- Anchors the end of a muscle's rope in a joint pulley.
- Rope: 3 mm braided fibre, ending in a spliced eye that goes round this part.
- Pulley: aluminium, with an 8.1 mm bore parallel to its axis and centred on the rope's path. The rope's groove, 3.25 mm wide, crosses the bore. Toward the pulley's rim the bore is open, which lets the rope in sideways: by a 4 mm slit at the hip, and by a 6.7 mm gap at the ankle, where the rim ends 2.5 mm outside the rope's middle.
- Room along the bore: 3 mm from the rope's middle to either end.
- Pull: 1,500 N, square to the bore, rising and falling with every step.
- The rope must not chafe, and must be changed without tools on the pulley.
- 16 a year, used dry and indoors.

The part is a small spool: 8 mm across and 6 mm long, with a waist 4 mm in diameter and 4 mm long. The eye lies in the waist, and the two 1 mm rims bear in the pulley's bore. Between waist and bore there is only (8.1 - 4)/2 = 2.05 mm, so the eye must be pressed flat as it goes in: the room of 2.05 × 4 = 8.2 mm² takes the rope's 7.1 mm². The spool itself has 0.1 mm play, and the braid can be pressed flat with the fingers, so a new rope needs no tools.

The waist bends between the rims. With half of the pull on each and the rope taken as only 3 mm wide, the moment is 750 × 1.75 = 1,310 N mm, and a 4 mm round takes 1,310/6.28 = 209 MPa. 42CrMo4 carries that with a wide margin for repeated load. At the ankle the open bore leaves each rim 6.3 mm of its 8 mm to bear on. There it presses the aluminium with 750/(6.3 × 1) = 119 MPa, which a strong alloy accepts.

It is turned from bar in one chucking and then tumbled, because a sharp edge would cut the fibres. That alone does not keep the rope from chafing: the eye's inner leg lies 2 mm and more below the rope's middle, the groove's floor only 1.5 mm, and so the pull draws the leg over the edge where floor and bore meet. So the pulleys' designer is asked to have that edge rounded and polished before a rope is fitted: to 1 mm at the floor, running out to 0.3 mm at the groove's sides. The flattened eye is at least 7.1/2.05 = 3.5 mm wide and so rubs on the sides too, but they stand 1.6 mm from the rope's middle and the rims' seats begin at 2 mm, so a larger round there would cut into the seats. At 0.3 mm the round ends 1.9 mm from the rope's middle, and the spool's rims keep their whole seats.

CAD program (OpenSCAD, mm):

```openscad
// Rope nipple.

$fn = 96;

NIPPLE = 8;
NIPPLE_L = 6;
NIPPLE_WAIST = 4;

length = NIPPLE_L;

r = NIPPLE / 2;
waist = NIPPLE_WAIST / 2;
low = (length - NIPPLE_WAIST) / 2;
high = (length + NIPPLE_WAIST) / 2;

rotate_extrude()
    polygon([
        [0, 0], [r, 0], [r, low], [waist, low],
        [waist, high], [r, high], [r, length], [0, length]
    ]);
```
